Inside a rover's wheel motor, one piece holds the electric can, the first gears and the lead's socket, and forms the motor's tail. Two a year.

Coordinates start at the wheel axis, in the motor's middle plane.

- Can: 24.2 mm across, front at z = 8.5, centre (−64, 15); 6 mm boss; two M2 holes, 4 mm deep, at 8.5 mm radius.
- Gears from z = 11.4: fixed 2 mm pins at (−56.43, 17.72) and (−71.65, 11.43).
- A 6.8 mm pinion passes at (−48.7, 6).
- Housing: 35 mm inside the drum and 38 mm outside, about the can's centre. Its rim is open from 49.7° to 125.3°, counted from +x toward +y, over z = ±12.1. A slot in its wall at x = −84.5 lets the socket's tongue in: y = 11.8 to 24.6, z = −7.2 to 5.6.
- Encoder board: 19 mm wide, its face at y = 1.8.
- Socket: 12.4 × 11.6 × 13 mm, mouth at x = −98.6, centred on y = 21, z = −2.75.
- Tail: 4.8 mm kit pins along z at x = −96 and −112, y = 8, in the layers z = ±8.

The tail takes 10 N in knocks. The can gets warm; the gears must keep their centres.

Can and gear pins belong in one plate, so that a single jig sets their centres. The plate is 2.5 mm thick and 34.4 mm across, 0.3 mm clear of the drum all round. A reamed 6 mm bore centres the can, and M2 × 5 screws then reach 2.5 mm into it. The two gear pins press into 2.0 mm seats whose bosses stop 0.2 mm below the gears.

An 8 mm cut at the plate's edge lets the pinion pass with 0.6 mm to spare. A straight edge with two pads takes the encoder board.

The socket sits in a 12.7 × 11.9 mm pocket, with a channel behind it for its wires. Below it the tail carries barrels 23.8 mm long, so each fills both kit layers and takes a pin from either side: the same piece serves left and right. A ribbed band closes the gap in the drum's rim.

The tail and the socket hang from the plate by a neck that meets the socket's tongue over 6 × 3.5 mm, at x = −78.85. A knock along z at the last pin bends this joint with 10 × 33.15 = 332 N mm, or 27 MPa on 12.25 mm³, and printed PA12 breaks at about 48 MPa. A knock along y is worse: the same 332 N mm twists the joint to 19 MPa in shear, and PA12 bears only about 48 / √3 = 28 MPa. The housing's slot has 0.2 mm of play below and beside the tongue, so the neck takes either knock first. That is why the tongue reaches in to x = −77.1, flush with the neck and 1 mm clear of the can: if it ends 1 mm sooner, the joint is only 6 × 2.5 mm and sees 52 MPa in bending or 34 MPa in shear, and either knock breaks it.

PA12 powder printing makes this branching shape without tooling, in a tough material that bears the can's warmth.

The model, in FreeCAD:

```python
"""Motor carrier. Holds the can and the first gears; its ribbed band, socket block and tail show between the shells."""

import math
import FreeCAD as App
import Part
from FreeCAD import Vector

PITCH = 8
BEAM_W, BEAM_T = 7.4, 7.8
HOLE_D, RECESS_D, RECESS_DEEP = 4.85, 6.1, 0.8  # a beam is 7.8 thick on the 8 mm lattice
LIP_D = 5.2
DRUM_AT = (-8 * PITCH, 15)
DRUM_D = 38
SHELL_WALL = 1.5
TAIL_HOLES, TAIL_W = [(-i * PITCH, PITCH) for i in (12, 13, 14)], 2 * PITCH + BEAM_T
CAN_D = 24.2
CAN_BOSS_D = 6
CAN_SCREW_R = 8.5
CAN_SCREW_TURN = 116
CARRIER = (8.5, 11)
FIRST_STAGE = (11.4, 13.6)
ENCODER_TURN = 205
GEAR_PIN_D = 2
END_FLOAT = 0.2
SEAT_BOSS_D = 4.4
LEAD_IN = 0.3
PINION, FIRST_IDLER, ENCODER = (10, 0.4), (30, 0.4), (32, 0.4)  # teeth, module
CLUSTERS = [((40, 0.4), (9, 0.6)), ((27, 0.6), (10, 0.8)), ((20, 0.8), (10, 1))]
FIRST_CLUSTER_AT = (-48.7, 6)
CENTRE_SPREAD = 0.04
PORT_BLOCK, PORT_TONGUE = ((-98.6, -84.6), (13, 29), (-11, 5.5)), (12, 24.4)
BAND_TURNS, BAND_HALF, BAND_RIBS = (50, 125), 12, 9
ENCODER_BOARD = (19, 30, 1)
ENCODER_BOARD_AT = (DRUM_AT[0], DRUM_AT[1] - 14.2, 2)
JACK = (12.4, 13, 11.6)
Y, Z = Vector(0, 1, 0), Vector(0, 0, 1)


def about(size, middle=0):
    return middle - size / 2, middle + size / 2


def polar(origin, radius, degrees):
    return origin[0] + radius * math.cos(math.radians(degrees)), origin[1] + radius * math.sin(math.radians(degrees))


def heading(a, b):
    return math.degrees(math.atan2(b[1] - a[1], b[0] - a[0]))


def meet(a, ra, b, rb, side):
    """The point ra from a and rb from b, to the left (1) or right (-1) of the line from a to b."""
    d = math.dist(a, b)
    return polar(a, ra, heading(a, b) + side * math.degrees(math.acos((ra**2 + d**2 - rb**2) / (2 * ra * d))))


def block(xs, ys, zs, r=0):
    """A rectangular pad or pocket, with corners of radius r along x."""
    box = Part.makeBox(xs[1] - xs[0], ys[1] - ys[0], zs[1] - zs[0], Vector(xs[0], ys[0], zs[0]))
    if r:
        box = box.makeFillet(r, [e for e in box.Edges if e.BoundBox.XLength > 1])
    return box


def rounds(points, d, span):
    """Round bosses or holes."""
    return [Part.makeCylinder(d / 2, span[1] - span[0], Vector(x, y, span[0])) for x, y in points]


def pin_hole(centre, axis=Z, length=BEAM_T):
    """Reamed hole with a recess at both mouths for a pin's collar or lip."""
    end, step = length / 2, length / 2 - RECESS_DEEP
    return [
        Part.makeCylinder(HOLE_D / 2, length, centre - axis * end, axis),
        Part.makeCylinder(RECESS_D / 2, RECESS_DEEP, centre - axis * end, axis),
        Part.makeCylinder(RECESS_D / 2, RECESS_DEEP, centre + axis * step, axis),
    ]


def bar(a, b, width, span):
    """A round-ended bar from a to b."""
    a, b = Vector(a[0], a[1], span[0]), Vector(b[0], b[1], span[0])
    along = (b - a) * (width / 2 / (b - a).Length)
    side = Vector(-along.y, along.x, 0)
    outline = Part.Wire([
        Part.LineSegment(a - side, b - side).toShape(),
        Part.Arc(b - side, b + along, b + side).toShape(),
        Part.LineSegment(b + side, a + side).toShape(),
        Part.Arc(a + side, a - along, a - side).toShape(),
    ])
    return Part.Face(outline).extrude(Vector(0, 0, span[1] - span[0]))


def lead_in(at, d, mouth, inward):
    """Chamfer at the mouth of a hole along z."""
    return Part.makeCone(d / 2 + LEAD_IN, d / 2 - LEAD_IN, 2 * LEAD_IN, Vector(at[0], at[1], mouth), Z * inward)


def apart(a, b):
    """Centre distance of two gears, spread a little for the acetal's swelling."""
    return (a[0] + b[0]) * a[1] / 2 + CENTRE_SPREAD


FIRST_IDLER_AT = meet(DRUM_AT, apart(PINION, FIRST_IDLER), FIRST_CLUSTER_AT, apart(FIRST_IDLER, CLUSTERS[0][0]), 1)
ENCODER_AT = polar(DRUM_AT, apart(PINION, ENCODER), ENCODER_TURN)
CARRIER_SEATS = [(at, FIRST_STAGE[0] - END_FLOAT, CARRIER[0]) for at in (FIRST_IDLER_AT, ENCODER_AT)]
CAN_SCREWS = [polar(DRUM_AT, CAN_SCREW_R, CAN_SCREW_TURN + turn) for turn in (0, 180)]


def band(inner, outer, half, turns):
    """A sector of the drum's wall."""
    base = Vector(DRUM_AT[0], DRUM_AT[1], -half)
    sector = Part.makeCylinder(outer, 2 * half, base, Z, turns[1] - turns[0])
    sector.rotate(base, Z, turns[0])
    return sector.cut(Part.makeCylinder(inner, 2 * half, base))


xs, ys, zs = PORT_BLOCK
inner, port_y, port_z = DRUM_D / 2 - SHELL_WALL - 0.3, sum(ys) / 2, sum(zs) / 2
holes = [Vector(x, y, side * PITCH) for x, y in TAIL_HOLES[::2] for side in (-1, 1)]

part = rounds([DRUM_AT], 2 * inner, CARRIER)[0]
part = part.cut(rounds([FIRST_CLUSTER_AT], 8, CARRIER))
ribs = [polar(DRUM_AT, DRUM_D / 2 - 0.9, BAND_TURNS[0] + (BAND_TURNS[1] - BAND_TURNS[0]) * (k + 0.5) / BAND_RIBS) for k in range(BAND_RIBS)]
tail_x, tail_y = TAIL_HOLES[1]
for added in (
    [band(inner - 1, DRUM_D / 2 - 0.5, BAND_HALF, BAND_TURNS)],
    rounds(ribs, 1.8, about(2 * BAND_HALF)),
    [block(xs, ys, zs, r=1.5)],
    [block((xs[1], DRUM_AT[0] - CAN_D / 2 - 1), PORT_TONGUE, (zs[0] + 4, zs[1]))],  # ends flush with the neck, which carries socket and tail
    [block((DRUM_AT[0] - inner + 0.6, DRUM_AT[0] - CAN_D / 2 - 1), about(6, DRUM_AT[1]), (zs[1], CARRIER[0]))],
    [bar(TAIL_HOLES[0], TAIL_HOLES[2], BEAM_W - 0.2, about(BEAM_W))],
    [block((TAIL_HOLES[0][0], xs[1] - 1), (TAIL_HOLES[0][1] - 3, ys[0] + 1), about(BEAM_W))],
    rounds(TAIL_HOLES[::2], BEAM_W, about(TAIL_W)),
    [Part.makeCylinder(BEAM_W / 2, BEAM_T, Vector(tail_x, tail_y - BEAM_T / 2, 0), Y)],
):
    part = part.fuse(added).removeSplitter()

part = part.cut(block((xs[0], xs[0] + JACK[1]), about(JACK[0] + 0.3, port_y), about(JACK[2] + 0.3, port_z)))
part = part.cut(block((xs[0] + JACK[1], DRUM_AT[0] - CAN_D / 2), (PORT_TONGUE[0], PORT_TONGUE[1] - 1.4), about(8.6, port_z)))  # way for the socket's leads
part = part.cut(rounds(TAIL_HOLES[::2], LIP_D + 0.4, about(2 * PITCH - BEAM_T)))
for hole in holes:
    part = part.cut(pin_hole(hole))
part = part.cut(pin_hole(Vector(tail_x, tail_y, 0), Y))

for at, mouth, _ in CARRIER_SEATS:
    part = part.fuse(rounds([at], SEAT_BOSS_D, (CARRIER[1], mouth)))
for at, mouth, floor in CARRIER_SEATS:
    part = part.cut(rounds([at], GEAR_PIN_D, (floor, mouth)))
    part = part.cut(lead_in(at, GEAR_PIN_D, mouth, -1))
part = part.cut(rounds([DRUM_AT], CAN_BOSS_D, CARRIER))
part = part.cut(lead_in(DRUM_AT, CAN_BOSS_D, CARRIER[0], 1))
part = part.cut(rounds(CAN_SCREWS, 2.2, CARRIER))

face = ENCODER_BOARD_AT[1] + ENCODER_BOARD[2]
part = part.cut(block(about(DRUM_D, DRUM_AT[0]), (face - 10, face), CARRIER))
for side in (-1, 1):  # pads for the encoder board
    part = part.fuse(block(about(4, DRUM_AT[0] + side * 7.2), (face, face + 1.5), (CARRIER[0] - 5, CARRIER[0])))

result = part.removeSplitter()
Part.show(result)
```
